A gearbox shaft has to drive the shoulder of a surgical holding arm through a toothed sector, 31 teeth of a 94-tooth wheel, module 1, 20° pressure angle, 57 mm from the shaft's axis. The shaft is 10 mm across with a 3 mm key whose top is 6.2 mm from the axis, and it ends 17 mm beyond a 13 mm collar. The sector's rim lies 6.5 to 16.5 mm from that collar. Normal torque is 5.5 N m, and an upstream slip clutch limits it to 14 N m. Motion is slow and reversing, with dry-film lubrication only. Make 120 a year.

The centre distance fixes 20 teeth: 2 x 57 - 94. At the clutch's limit the tooth force is 14 N m / 10 mm = 1400 N. Over the 10 mm rim, bending is about 1400 / (10 x 1 x 0.32) = 440 MPa, so I choose 42CrMo4, hobbed and induction hardened.

The teeth are 11 mm wide and overlap the rim by 0.5 mm at each end, so small axial errors cost no contact. A 16 mm hub, 6 mm long, carries them out from the collar to the rim. It is smaller than the 17.5 mm root circle, which lets the hob run out over it.

The keyway lies under a tooth, where the metal is thickest, and leaves 2.2 mm to the root circle. The key carries the torque. An M3 set screw in the hub only keeps the pinion from sliding, and the collar sets its depth.

The part in build123d (millimetres):

```python
"""Shoulder pinion."""

import math
from build123d import *

EDGE = 0.5  # how far edges are broken, unless a size is given; the pinion's is 0.3
MODULE, BACKLASH = 1, 0.03
DRIVE_SHAFT = 10
KEY = 3
KEYWAY_TOP = 6.4
SHOULDER_PINION_TEETH = 20
HANGING = (Align.CENTER, Align.CENTER, Align.MAX)


def polar(radius, angle, centre=(0, 0)):
    return centre[0] + radius * math.cos(math.radians(angle)), centre[1] + radius * math.sin(math.radians(angle))


def facing(origin, z_dir, x_dir=None):
    return (Plane(origin, x_dir, z_dir) if x_dir else Plane(origin, z_dir=z_dir)).location


def hole(d, depth):
    Cylinder(d / 2, depth, align=HANGING, mode=Mode.SUBTRACT)


def turned_points(outside, inside=(), edge=EDGE):
    """The half section of a turned piece as (r, z), with its edges broken. Steps are (d, from, to), or (d, from, to, d at the end) for a cone."""
    side = lambda steps: [p for s in steps for p in ((s[0] / 2, s[1]), (s[3 if len(s) > 3 else 0] / 2, s[2]))]
    ring = [Vector(p) for p in side(outside) + side(inside or [(0, outside[0][1], outside[-1][2])])[::-1]]
    ring = [p for p, q in zip(ring, ring[1:] + ring[:1]) if (p - q).length > 1e-6]
    points = []
    for before, corner, after in zip(ring[-1:] + ring[:-1], ring, ring[1:] + ring[:1]):
        come, go = corner - before, after - corner
        size = min(edge, come.length / 2.5, go.length / 2.5)
        square = corner.X > 0 and come.normalized().cross(go.normalized()).Z > 0.99
        points += [corner - come.normalized() * size, corner + go.normalized() * size] if square else [corner]
    return [(p.X, p.Y) for p in points]


def turned(outside, inside=(), edge=EDGE):
    with BuildSketch(Plane.XZ) as half:
        Polygon(*turned_points(outside, inside, edge), align=None)
    return half.sketch


def gear_outline(teeth):
    """Involute teeth, 20 degrees, one of them on +x."""
    pitch = MODULE * teeth / 2
    base, tip, root = pitch * math.cos(math.radians(20)), pitch + MODULE, pitch - 1.25 * MODULE
    involute = lambda r: math.tan(a := math.acos(min(base / r, 1))) - a
    half = lambda r: math.degrees((math.pi * MODULE / 2 - BACKLASH) / (2 * pitch) + involute(pitch) - involute(r))
    flank = (max(base, root), (max(base, root) + pitch + tip) / 3, tip)
    step = 360 / teeth
    with BuildLine() as tooth:
        for side in (-1, 1):
            ThreePointArc(*(polar(r, side * half(r)) for r in flank))
            if base > root:
                Line(polar(root, side * half(root)), polar(base, side * half(base)))
        Line(polar(tip, -half(tip)), polar(tip, half(tip)))
        Line(polar(root, half(root)), polar(root, step - half(root)))
    with BuildSketch() as outline:
        add(Face(Wire([edge.rotate(Axis.Z, k * step) for k in range(teeth) for edge in tooth.edges()])))
    return outline.sketch


def keyed_bore(play=0):
    """Fits a drive's shaft and its key, which lies toward +x."""
    with BuildSketch() as bore:
        Circle((DRIVE_SHAFT + play) / 2)
        Rectangle(KEYWAY_TOP, KEY + play, align=(Align.MIN, Align.CENTER))
    return bore.sketch


PINION_HUB = 6
PINION_HUB_D = 16
SHOULDER_PINION_FACE = 11


def pinion_blank(teeth, face):
    long = PINION_HUB + face
    return dict(outside=[(PINION_HUB_D, 0, PINION_HUB), (MODULE * (teeth + 2), PINION_HUB, long)], inside=[(DRIVE_SHAFT, 0, long)],
                edge=0.3)


teeth = SHOULDER_PINION_TEETH
face = SHOULDER_PINION_FACE

with BuildPart() as part:
    revolve(turned(**pinion_blank(teeth, face)), Axis.Z)
    extrude(gear_outline(teeth), PINION_HUB + face, mode=Mode.INTERSECT)
    extrude(keyed_bore(), PINION_HUB + face, mode=Mode.SUBTRACT)
    with Locations(facing((0, -PINION_HUB_D / 2, PINION_HUB / 2), (0, -1, 0))):
        hole(3, PINION_HUB_D / 2)  # a set screw keeps it from sliding

result = part.part
```
